- Side guard at the top of a lift truck's moving mast frame. It keeps hands from the place where a chain runs on to its sheave.
- Datum: x to the rear from the rails' back faces, z down from the top of the frame's head plate, y from the midline, mm.
- Head plate: 40 thick, steel, with its side edge at y = 375 from x = 6 to 175.
- Sheave: centre at x = 101, z = 112, radius 62. While lifting, the chain runs on at x = 43; while lowering, at x = 159.
- A fixed rail stands inside, with its outer face at y = 365. The guard slides past it.
- With the mast down, a fixed tie lies at z = 295.
- Knocks from the side: 1,000 N at the lower edge.
- Two per truck, one each side: 240 a year.

The guard only has to hang beside the run-on point and survive knocks, so it is a flat plate welded to the head plate's edge. S355 matches that plate for welding, and laser cutting gives the outline in one step.

It is 200 long and 200 deep. At both run-on points it reaches 88 below the sheave's centre. With the mast down it ends 95 above the fixed tie, so it never closes on it. The inner face lies at y = 375, which leaves 10 to the fixed rail.

Thickness follows from the knock. A force of 1,000 N acts 160 below the head plate, on a root 169 long and 10 thick: 160,000 / 2,817 = 57 MPa.

The lower rear corner goes out square to x = 175, z = 200, with a radius of 10, because the chain runs on at x = 159 during lowering. With that corner cut on a slant, from x = 175, z = 100 to x = 35, z = 200, the guard would end level with the sheave's centre there, and a hand could get in.

CAD program (build123d, mm):

```python
"""Head cheek.

Sketched in the truck's own length and height: the rails' back faces are at x = 675, the head plate's top is at y = 2490, and y points up. The thickness runs along z.
"""

from build123d import *

MAST_Z1 = 2490
HEAD_X1 = 850


def outline(*points, mode=Mode.ADD):
    """A closed outline in the open sketch; a corner is (x, y) or (x, y, radius)."""
    face = Face(Wire.make_polygon([(x, y, 0) for x, y, *_ in points]))
    for x, y, *radius in points:
        if radius and radius[0]:
            face = face.fillet_2d(radius[0], [face.vertices().sort_by_distance((x, y, 0))[0]])
    add(face, mode=mode)


with BuildPart() as p:
    with BuildSketch():
        # square at the lower rear too, where the chain runs on during lowering
        outline((650, MAST_Z1, 10), (HEAD_X1, MAST_Z1, 10), (HEAD_X1, MAST_Z1 - 200, 10), (650, MAST_Z1 - 200, 10))
    extrude(amount=10)

result = p.part
```
